- Purpose: people pass close to a measuring bench and can strike the sharp front corner of its metal work plate with hip or hand. This piece softens the front edge.
- The plate is 15 mm thick with its top 740 mm above the floor. Datum: the upper front edge, starting at the plate's left corner.
- Cover at least the first 450 mm from that corner.
- A second guard of the same section runs back along the left edge. The two must meet at the corner without a gap.
- It may not hang below the plate's underside, nor reach more than 25 mm over the plate's top.
- It must stay on when brushed against or wiped, and the plate has no holes for it.
- Dust and coolant mist.
- Quantity: 20 a year.

A soft bead is wanted, so I take a foam edge profile and cut it to length; glue holds it, since the plate offers no holes.

The section is a 32 mm circle with a square corner cut out, which sits over the plate's edge. That gives two glue faces, about 16 mm wide on top and 14 mm high in front. The square corner also stops it rolling off when someone brushes past. In front of the plate's upper edge there are 16 mm of foam.

The circle's centre lies 2 mm above the plate. The bead therefore rises 18 mm and ends 1 mm above the plate's underside.

Along the plate's edge it is 470 mm long. The left end is cut at 45°, so it closes against the side guard around the corner; the right end is square.

CAD program (CadQuery, mm):

```python
"""Front guard."""

from math import radians, sqrt, tan
import cadquery as cq

GUARD_R = 16
GUARD_FRONT = 470
GUARD_Z = 2


def edge_guard(length, mitres):
    """Foam bead along z; the plate's corner lies at the origin, the plate toward +x and -y."""
    guard = (
        cq.Workplane("XY", origin=(0, 0, -GUARD_R - 1))
        .lineTo(sqrt(GUARD_R**2 - GUARD_Z**2), 0)
        .threePointArc((0, GUARD_Z + GUARD_R), (0, GUARD_Z - GUARD_R))
        .close()
        .extrude(length + 2 * GUARD_R + 2)
    )
    x = GUARD_R + 1
    start, end = (x * tan(radians(mitre)) for mitre in mitres)
    mitred = (
        cq.Workplane("XZ")
        .polyline([(-x, -start), (x, start), (x, length + end), (-x, length - end)])
        .close()
        .extrude(2 * GUARD_R, both=True)
    )
    return guard.intersect(mitred)


def make_front_guard():
    return edge_guard(GUARD_FRONT, (45, 0))


result = make_front_guard()
```
